An arm steadies the outer end of a magneto drive by tying a rod end to a tab on the engine. Take the centre of the rod end's ball as datum.
- Ball: 12.7 mm wide, 3/8 in bore. The arm lies against its lower face, 6.35 mm down.
- Rod end body: a spherical eye 25.4 mm across, cut flat 5.15 mm down, where its lower face is 23.2 mm across. The arm has to swing under it and tilt 6 degrees.
- Tab bolt: 3/8 in, parallel to the ball's bolt and 44.45 mm away.
- The ball's bolt leaves at most 20.9 mm for the arm's thickness. Washers are 15.9 mm across.
- Load: 470 N at the ball in any direction, shaking, with the tab end held fast.
- Up to 100 °C, on an open engine.
- One for each of 100 drives a year.

With the tab end held fast, the arm is a short cantilever. The worst case is 470 N up or down at the ball: 470 × 44.45 mm = 21 N m at the tab's bolt hole. There the section is two strips totalling 9.3 mm wide and 19.05 mm deep, and it sees about 37 MPa. 6061-T6 takes that comfortably.

The depth goes where the bolt allows it: 19.05 mm of the 20.9 mm available. The eyes are 19 mm across, enough to carry the 15.9 mm washers, and the bar between them is 12.7 mm wide, with 9.5 mm blends into the eyes.

The upper face is flat from end to end. It lies 1.2 mm below the rod end's body, which gives the 6 degrees of tilt without a relief cut. The outline and both 9.7 mm holes are milled from bar in one set-up; then the arm is turned over and faced. Anodising protects it in the open.

The part in CadQuery (millimetres):

```python
"""Brace. Link from the rod end to the engine.

The origin lies in the upper face, on the axis of the ball's bolt, 6.35 below the ball's centre. Z points up, and Y toward the tab bolt.
"""

import math
import cadquery as cq

BRACE_HOLE = 9.7
BRACE_L, BRACE_W, BRACE_T, BRACE_EYE_D, BRACE_BLEND = 44.45, 12.7, 19.05, 19, 9.5


def brace_sketch():
    side, eye_r = BRACE_W / 2, BRACE_EYE_D / 2
    # centre of a blend, and the point where it meets the eye
    blend_x = side + BRACE_BLEND
    blend_y = math.sqrt((eye_r + BRACE_BLEND) ** 2 - blend_x**2)
    x = blend_x * eye_r / (eye_r + BRACE_BLEND)
    y = blend_y * eye_r / (eye_r + BRACE_BLEND)
    return (
        cq.Workplane("XY")
        .moveTo(side, blend_y)
        .lineTo(side, BRACE_L - blend_y)
        .tangentArcPoint((x, BRACE_L - y), relative=False)
        .threePointArc((0, BRACE_L + eye_r), (-x, BRACE_L - y))
        .tangentArcPoint((-side, BRACE_L - blend_y), relative=False)
        .lineTo(-side, blend_y)
        .tangentArcPoint((-x, y), relative=False)
        .threePointArc((0, -eye_r), (x, y))
        .tangentArcPoint((side, blend_y), relative=False)
        .close()
    )


brace = (
    brace_sketch()
    .extrude(-BRACE_T)
    .faces(">Z")
    .workplane(origin=(0, 0, 0))
    .pushPoints([(0, 0), (0, BRACE_L)])
    .hole(BRACE_HOLE)
)

result = brace
```
